A floor scrubber shows its state by an LED tape, 8 wide and 1.5 thick, along a groove in the right side of its plastic tank, and this lens covers the tape and spreads its light. From the rear axle (x ahead) and the floor (z up), the groove is 12.5 wide and 2.2 deep and runs through x/z 390/669, 460/669, 540/658, 650/626, 755/580, 845/520 and 915/466; the wall is flat, 310 from the centre line, up to x 640, then curves in to 303, 285 and 260 at x 755, 845 and 918. Screws of 2.5 with 4.8 heads go into the wall at 405/683, 560/639, 720/613 and 860/492; the machine brushes along shelves and is wiped with detergent, and 400 lenses are needed a year. The tank is of HDPE and may be filled with water 30 K warmer than itself.

The lens has to bend with the wall and sweep down with the groove at once. A flat strip would not lie against both, so it is injection-moulded in white acrylic to its final shape.

It is an even 3 thick and stands 0.2 off the wall, so it hardly offers an edge to a passing shelf. It runs from x 374 to 918 with round ends. The width of 38 comes from the screws: they sit 14 to either side of the groove, clear of the tape, and their 4.8 heads still have 2.6 of lens outside them.

The screws alternate above and below the groove, which holds both edges down with only four. Only the hole at x 720 is round, 3.4 wide; those at x 405, 560 and 860 are slots 3.4 wide and 7 long that point to it, for the different growth of lens and tank. Four round holes would leave 0.45 round each screw, or 0.9 between the outermost two. That is too little: these two are 494 apart, and water 30 K warmer moves them 494 x 30 x 0.00015 = 2.2 further apart. A lens still cold would be 1.3 short of play, and one as warm as the tank, which grows by 494 x 30 x 0.00007 = 1.0, still 0.3 short, so the screws could crack it. A slot gives its screw (7 - 2.5) / 2 = 2.25 either way, and the farthest screw, 323 from the round hole, moves by 323 x 30 x 0.00015 = 1.5 at most. The screws are turned in only until their heads touch, so that the lens can slide. The mould's gate lies where one of these holes is drilled, so no mark remains.

The part in CadQuery (millimetres):

```python
"""Right lens."""

import math
import cadquery as cq

SIDES = (-1, 1)  # right, left
CLEAR = {3: 3.4, 4: 4.5, 5: 5.5, 6: 6.6, 8: 9, 10: 11}
BODY_HALF, BODY_REAR, TAPER_X = 310, -200, 640
NOSE = [(100, BODY_HALF, 1110, 2.95), (325, BODY_HALF, 1104, 2.95),  # the foot has draft
        (440, BODY_HALF, 1074, 2.45), (650, BODY_HALF, 1046, 2.3),
        (770, BODY_HALF, 1024, 2.2), (860, BODY_HALF, 992, 2.2), (950, BODY_HALF, 942, 2.2)]
UPPER_GROOVE = [(-225, 668), (300, 668), (390, 669), (460, 669), (540, 658), (650, 626), (755, 580), (845, 520), (915, 466), (965, 424)]
LENS_X = (374, 918)
LENS_WIDTH = 38
LENS_T = 3
LENS_GAP = 0.2
LENS_SCREWS = [(405, 14), (560, -14), (720, 14), (860, -14)]  # x, and how far above the groove
LENS_FAST, LENS_SLOT = 2, 7  # the lens is fast at the screw of that index and slides at the others, in slots of that length: the tank grows more than it does


def polar(r, degrees):
    return r * math.cos(math.radians(degrees)), r * math.sin(math.radians(degrees))


def drill(place, d, depth, lead=0.5):
    """A plain hole, from the place down its own z."""
    return cq.Workplane(place).workplane(offset=lead).circle(d / 2).extrude(-depth - lead)


def slot(place, length, width, depth, lead=0.5):
    """A round-ended slot that lies along the place's own x."""
    return cq.Workplane(place).workplane(offset=lead).slot2D(length, width).extrude(-depth - lead)


def facing(point, normal, other):
    """A place with its own x turned toward another point."""
    way = other - point
    return cq.Plane(point, way - normal * way.dot(normal), normal)


def eased(rows, where):
    """The row at a place between the given rows, on curves that never overshoot them."""
    rates = [[(v - u) / (b[0] - a[0]) for u, v in zip(a, b)] for a, b in zip(rows, rows[1:])]
    slopes = [rates[0], *([2 * p * q / (p + q) if p * q > 0 else 0 for p, q in zip(a, b)] for a, b in zip(rates, rates[1:])), rates[-1]]
    k = min(max(sum(r[0] <= where for r in rows) - 1, 0), len(rows) - 2)
    h = rows[k + 1][0] - rows[k][0]
    t = (where - rows[k][0]) / h
    return [(1 + 2 * t) * (1 - t) ** 2 * a + t * (1 - t) ** 2 * h * p + t * t * (3 - 2 * t) * b + t * t * (t - 1) * h * q
            for a, b, p, q in zip(rows[k], rows[k + 1], slopes[k], slopes[k + 1])][1:]


def nose_point(rows, degrees, z):
    """The skin at height z, from 0 degrees at the tip to 90 where the straight side begins."""
    half, tip, n = eased(rows, z)
    c, s = polar(1, degrees)
    r = (abs(c) ** n + abs(s) ** n) ** (-1 / n)
    return cq.Vector(TAPER_X + (tip - TAPER_X) * r * c, half * r * s, z)


def nose_normal(rows, degrees, z):
    around = nose_point(rows, degrees + 0.01, z) - nose_point(rows, degrees - 0.01, z)
    return around.cross(nose_point(rows, degrees, z + 0.5) - nose_point(rows, degrees, z - 0.5)).normalized()


def side_point(x, z, side=1):
    """The lower body's side at x and z, and its normal there."""
    if x <= TAPER_X:
        return cq.Vector(x, side * BODY_HALF, z), cq.Vector(0, side, 0)
    half, tip, n = eased(NOSE, z)
    u = (x - TAPER_X) / (tip - TAPER_X)
    degrees = side * math.degrees(math.atan2((1 - u ** n) ** (1 / n), u))
    return nose_point(NOSE, degrees, z), nose_normal(NOSE, degrees, z)


def nose_section(rows, z, wall, rear):
    points = []
    for degrees in range(-90, 91, 10):
        normal = nose_normal(rows, degrees, z)
        flat = cq.Vector(normal.x, normal.y, 0)
        points.append(nose_point(rows, degrees, z) - flat * (wall / flat.dot(flat)))
    step = (eased(rows, z)[1] - TAPER_X) * math.radians(10)
    curve = cq.Edge.makeSpline(points, tangents=[cq.Vector(step, 0, 0), cq.Vector(-step, 0, 0)],
                               parameters=list(range(len(points))), scale=False)
    corners = [points[-1], cq.Vector(rear, points[-1].y, z), cq.Vector(rear, points[0].y, z), points[0]]
    return cq.Wire.assembleEdges([curve, *(cq.Edge.makeLine(a, b) for a, b in zip(corners, corners[1:]))])


def skin(wall=0.0):
    """The flowing outside of the lower body and the door, or what lies a wall's thickness inside it."""
    sections = [nose_section(NOSE, z, wall, BODY_REAR - 50) for z in range(NOSE[0][0], NOSE[-1][0] + 1, 25)]
    return cq.Workplane(obj=cq.Solid.makeLoft(sections))


def light_prism(width, x0, x1):
    """A round-ended stripe along the upper groove, drawn out through the right side."""
    line = cq.Edge.makeSpline([cq.Vector(x, eased(UPPER_GROOVE, x)[0], 0) for x in (x0 + (x1 - x0) * k / 12 for k in range(13))])
    rims = [[line.positionAt(k / 12) + line.tangentAt(k / 12).cross(cq.Vector(0, 0, s * width / 2)) for k in range(13)] for s in SIDES]
    rear = line.positionAt(0) - line.tangentAt(0) * (width / 2)
    front = line.positionAt(1) + line.tangentAt(1) * (width / 2)
    return (
        cq.Workplane("XZ", origin=(0, -200, 0))
        .spline(rims[0])
        .threePointArc(front, rims[1][-1])
        .spline(rims[1][::-1])
        .threePointArc(rear, rims[0][0])
        .close()
        .extrude(130)
    )


def lens_form():
    return (
        light_prism(LENS_WIDTH, LENS_X[0] + LENS_WIDTH / 2, LENS_X[1] - LENS_WIDTH / 2)
        .intersect(skin(-LENS_GAP - LENS_T))
        .cut(skin(-LENS_GAP))
    )


def make_right_lens():
    lens = lens_form()
    holes = []
    for x, dz in LENS_SCREWS:
        z = eased(UPPER_GROOVE, x)[0]
        slope = eased(UPPER_GROOVE, x + 1)[0] - z
        point, normal = side_point(x, z + dz / math.cos(math.atan(slope)), -1)
        holes.append((point + normal * (LENS_GAP + LENS_T), normal))
    fast, fast_normal = holes.pop(LENS_FAST)
    lens = lens.cut(drill(cq.Plane(fast, normal=fast_normal), CLEAR[3], 4))
    for point, normal in holes:
        lens = lens.cut(slot(facing(point, normal, fast), LENS_SLOT, CLEAR[3], 4))
    return lens


result = make_right_lens()
```
